Background: a hollow shaft drives the bend axis of a robot's wrist from a wheel in the elbow casing. A 16 mm shaft turns inside it, and it passes through a tube of 40 mm bore.

Positions run forward from the rear bearing's rear face:
- Bearing 6806 (bore 30): 0 to 7.
- Wheel hub, bore 30: −18.5 to −0.5, key 8 x 5 x 16, held by a 1.5 mm snap ring behind it.
- The inner shaft's bearing ends at −24; stay clear of it.
- A reducer's hollow input, bore 36, surrounds the part from 299.5 to 357.
- Mitre gear hub, bore 30: 816 to 839, then relieved to 841, seated against the part at 816, key 8 x 5 x 20.
- A bronze bush of 22 mm outside diameter, pressed in at 735 to 755, steadies the inner shaft and must run true with the bearings.
- Torque 27 N m, speed 2,000 rpm.
- Quantity: 1,500 a year.

Drawn tube of 32 by 20 mm fits between its neighbours: 2 mm clear of the inner shaft, 4 mm clear of the outer tube and 2 mm clear of the reducer's input. It is stiff enough that full torque winds it up by only 0.2°.

The tube is sawn to 862.5 mm. Its ends are ground to 30 k5 (30.002 to 30.011 mm) for bearing and hubs, which leaves shoulders at 7 and 816 to locate them. The program draws them at 30.012 mm, to show the mean interference with a bearing's bore. The bush's 22 mm seat is bored from the front and ground after the journals, with the tube held and steadied on them, so that the inner shaft runs true.

The thin spot is the front keyseat, which lies over that bore. Low 8 x 5 keys need only 3.1 mm of depth and leave a 0.9 mm floor. Shear there is 27,000 / (2 x 531 x 0.9) = 28 MPa, which 42CrMo4 takes easily. A groove 1.6 mm wide holds the rear snap ring.

CAD program (build123d, mm):

```python
"""Bend tube, with z forward. The rear bearing's rear face, from which the brief counts, stands at z = 143."""

import math
from typing import NamedTuple
from build123d import *

FOREARM_LENGTH = 1025
X, Y, Z = Vector(1, 0, 0), Vector(0, 1, 0), Vector(0, 0, 1)
ORIGIN = (0, 0, 0)
LEAD = 0.5  # lead-in chamfer
SNUG = 0.012  # interference of a bearing's ring: k5 on a shaft, N7 in a bore


class Key(NamedTuple):
    """A parallel key to DIN 6885; seat is its depth in the shaft, gap the room over its back."""
    w: float
    h: float
    length: float
    seat: float
    gap: float = 0.3

    def reach(self, d):
        return d / 2 + self.h - self.seat + self.gap


def face_at(at, up):
    return Plane(at, x_dir=Y if abs(up.X) > 0.99 else X if abs(up.X) < 0.01 else up.cross(Z), z_dir=up)


def on(at, up=Z, turn=0):
    return face_at(at, up).location * Rot(0, 0, turn)


def outline(corners):
    """A sketch through corners (x, y), (x, y, radius), or (x, y, "arc") for a point that an arc passes through."""
    marks = []
    for before, corner, after in zip([corners[-1], *corners], corners, [*corners[1:], corners[0]]):
        here, r = Vector(corner[:2]), corner[2] if len(corner) > 2 else 0
        if r and r != "arc":
            a, b = (Vector(before[:2]) - here).normalized(), (Vector(after[:2]) - here).normalized()
            half = math.radians(a.get_angle(b)) / 2
            marks += [(here + a * r / math.tan(half), False), (here + (a + b).normalized() * (r / math.sin(half) - r), True), (here + b * r / math.tan(half), False)]
        else:
            marks.append((here, r == "arc"))
    edges = [Edge.make_three_point_arc(a, b, c) if bowed else Edge.make_line(a, b)
             for (a, skip), (b, bowed), (c, _) in zip(marks, marks[1:] + marks[:1], marks[2:] + marks[:2]) if not skip and (b - a).length > 1e-6]
    anticlockwise = sum(a.cross(b).Z for (a, _), (b, _) in zip(marks, marks[1:] + marks[:1])) > 0
    return Face(Wire(edges)) if anticlockwise else outline(corners[::-1])


def stadium(x0, x1, r):
    return [(x0, -r), (x1, -r), (x1 + r, 0, "arc"), (x1, r), (x0, r), (x0 - r, 0, "arc")]


def chamfered(profile):
    """A turned profile (r, z, chamfer) as plain corners; a negative chamfer is a radius."""
    corners = []
    for before, corner, after in zip([profile[-1], *profile], profile, [*profile[1:], profile[0]]):
        here, size = Vector(corner[:2]), corner[2] if len(corner) > 2 else 0
        if size > 0:
            corners += [tuple(here + (Vector(other[:2]) - here).normalized() * size)[:2] for other in (before, after)]
        else:
            corners.append((*corner[:2], -size))
    return corners


def turn(profile, at=ORIGIN, up=Z, mode=Mode.ADD):
    revolve(on(at, up) * Plane.XZ.location * outline(chamfered(profile)), Axis(at, up), mode=mode)


def sleeve(bore, d, z0, z1, lead=LEAD):
    return [(bore / 2, z0, lead * bool(bore)), (d / 2, z0, lead), (d / 2, z1, lead), (bore / 2, z1, lead * bool(bore))]


def key_place(key, d, z):
    return Plane((d / 2 - key.seat, 0, z), x_dir=Z, z_dir=X).location


def key_outline(key):
    return outline(stadium((key.w - key.length) / 2, (key.length - key.w) / 2, key.w / 2))


def keyseat(key, d, z, mode=Mode.SUBTRACT):
    extrude(key_place(key, d, z) * key_outline(key), key.h, dir=X, mode=mode)


TUBE_KEY = Key(8, 5, 20, 3.1, 0.1)
WHEEL_KEY = TUBE_KEY._replace(length=16)
BEND_TUBE_D = 30
SHAFT_D = 15
SHIM = 0.5
BEARINGS = {"6820": (100, 125, 13), "6910": (50, 72, 12), "6909": (45, 68, 12), "6809": (45, 58, 7), "6806": (30, 42, 7), "6202": (15, 35, 11), "6002": (15, 32, 9)}
SNAP_GROOVE = (0.6, 1.6)


def shaft_groove(shaft, z):
    return sleeve(shaft - 2 * SNAP_GROOVE[0], shaft + 1, z, z + SNAP_GROOVE[1], 0)


WHEEL_X = {"Twist": 81, "Bend": 97, "Roll": 115}
BEND_TAIL_X = 143
BEND_RING_X = WHEEL_X["Bend"] + 27.5


class Mitre(NamedTuple):
    """A straight mitre gear with its apex at the origin; face is measured along the cone, and the hub (d, back) along z."""
    teeth: int
    face: float
    hub: tuple
    bore: float


TUBE_MITRE = Mitre(28, 9, (44, 66), 27)
TWIST_MITRE = Mitre(20, 9, (24, 29.5), SHAFT_D)
TUBE_MITRE_KEY = 54.5
MITRE_SEAT = TWIST_MITRE.hub[1] + SHIM
MITRE_RIB = MITRE_SEAT + BEARINGS["6002"][2]
BEND_TUBE_STOCK = (32, 20)
BEND_TUBE_ENDS = (BEND_RING_X - 4, FOREARM_LENGTH - MITRE_RIB - 3)
BEND_TUBE_STEPS = (BEND_TAIL_X + BEARINGS["6806"][2], FOREARM_LENGTH - TUBE_MITRE.hub[1])
BEND_KEYS = {WHEEL_KEY: BEND_TAIL_X - 9, TUBE_KEY: FOREARM_LENGTH - TUBE_MITRE_KEY}
BEND_TUBE_GROOVE = shaft_groove(BEND_TUBE_D, BEND_RING_X - SNAP_GROOVE[1])
STEADY_D = 22
STEADY_AT = BEND_TUBE_ENDS[1] - 105


def stepped(ends, steps, d, middle):
    return [(d / 2, ends[0], 0.3), (d / 2, steps[0]), (middle / 2, steps[0]), (middle / 2, steps[1]), (d / 2, steps[1]), (d / 2, ends[1], 0.3)]


(d, bore), (rear, front) = BEND_TUBE_STOCK, BEND_TUBE_ENDS
with BuildPart() as piece:
    turn([(bore / 2, rear), *stepped(BEND_TUBE_ENDS, BEND_TUBE_STEPS, BEND_TUBE_D + SNUG, d), (STEADY_D / 2, front), (STEADY_D / 2, STEADY_AT), (bore / 2, STEADY_AT)])
    turn(BEND_TUBE_GROOVE, mode=Mode.SUBTRACT)
    for size, z in BEND_KEYS.items():
        keyseat(size, BEND_TUBE_D, z)

result = piece.part
```
